- Separates two flat flexure frames that are screwed together in a piezo stage, so that their moving parts pass each other freely.
- Datum: midpoint between the two M2.5 screws, which lie at y ±2.5 on x 0.
- Upper frame: its fixed foot covers x -2.57 to +2.5 and y -7.8 to +17.2. Beyond x -2.57 its parts move.
- Lower frame: its driven half covers x -9.6 to +2.6 and y -4.9 to +7.5.
- A 15 N push on the platform acts 12.5 mm above the joint, along either x or y.
- Annual need: 300.

The joint has to resist tilting on two screws only 5 mm apart, so the spacer fills most of the land it is allowed. It is 4.8 mm wide, just inside the upper frame's 5.07 mm foot, and 14 mm long. At one end it runs 2.1 mm past the lower frame's land, where it bears on nothing below.

The narrow direction is the weak one: 15 N x 12.5 mm = 188 N mm has to be held across 4.8 mm.

At 1.2 mm thick it keeps the frames clear of each other. It is 304 sheet, laser cut, drilled 2.7 mm for the M2.5 screws, then ground on both faces so the upper frame sits parallel to the lower.

CAD program (FreeCAD, mm):

```python
"""Long spacer."""

import FreeCAD as App
import Part
from FreeCAD import Vector

M2_5_CLEAR = 2.7
PITCH = 5  # of the screws in the frames' joints
SPACER_T = 1.2
LONG_SPACER_L, LONG_SPACER_W = 14, 4.8

spacer = Part.makeBox(LONG_SPACER_W, LONG_SPACER_L, SPACER_T,
                      Vector(-LONG_SPACER_W / 2, -LONG_SPACER_L / 2, 0))
holes = [Part.makeCylinder(M2_5_CLEAR / 2, SPACER_T + 2, Vector(0, y, -1))
         for y in (-PITCH / 2, PITCH / 2)]
spacer = spacer.cut(holes)

result = spacer
Part.show(result)
```
